The owner of a clock trims its rate with a small lever on top of the works. The lever turns this screw, which raises or lowers a block that grips the balance's ribbon.

Heights are from the top face of a fixed bridge.
- Bridge: 5 mm thick, with a 3.1 mm hole.
- Gripping block: 4 mm thick, tapped M3 × 0.5, its top at −10.5 mm. A guide keeps it from turning.
- A coil spring round the screw, 5.3 mm inside, pushes block and bridge apart with about 9 N.
- Lever: 1.5 mm thick with a 3 mm hole, swinging 105° either way. It must not slip on the screw.
- The block has to move at least 0.12 mm either way, without backlash, and stay where it is set. The screw must not lift out.
- A ring's edge passes 5 mm from the axis, above the bridge.
- 400 a year.

The block's thread fixes the travel: 105/360 × 0.5 = 0.146 mm either way, which covers the 0.12 mm asked. The rest is about holding the screw still and free of play.

The spring does both. It pushes the block down and so pulls a 7 mm flange on the screw against the bridge's top. Thread and flange are always loaded the same way, and the friction keeps the setting. The flange clears the ring by 1.5 mm.

Below it, a 3 mm shank passes the bridge. At −5.1 mm there is a groove, 1.9 mm in diameter and 0.55 mm wide, for a standard retaining clip. This sits 0.1 mm under the bridge and keeps the screw from being lifted out. The M3 thread runs down to −15.5 mm, 1 mm beyond the block.

Above the flange, a 3.02 mm seat, 1.5 mm long, presses into the lever. The screw is turned from 303 stainless steel, which needs no plating in the thread.

The model, in CadQuery:

```python
"""Regulator screw."""

import cadquery as cq

PRESS = 0.02
SHAKE = 0.1
CENTRE_Z = 150
RING_BORE_R = 64.5
TOP_BRIDGE_T = 5
TOP_Z = CENTRE_Z + RING_BORE_R
CURB_Z = CENTRE_Z + 50


def turn(*steps, start=0):
    """Revolves (diameter, end) steps about z."""
    section = cq.Workplane("XZ").moveTo(0, start)
    for d, end in steps:
        section = section.lineTo(d / 2, start).lineTo(d / 2, end)
        start = end
    return section.lineTo(0, start).close().revolve(360, (0, 0, 0), (0, 1, 0))


CLIP = -TOP_BRIDGE_T - SHAKE

screw = turn((3, CLIP - 0.55), (1.9, CLIP), (3, 0), (7, 1), (3 + PRESS, 2.5), start=CURB_Z - 1 - TOP_Z)

result = screw
```
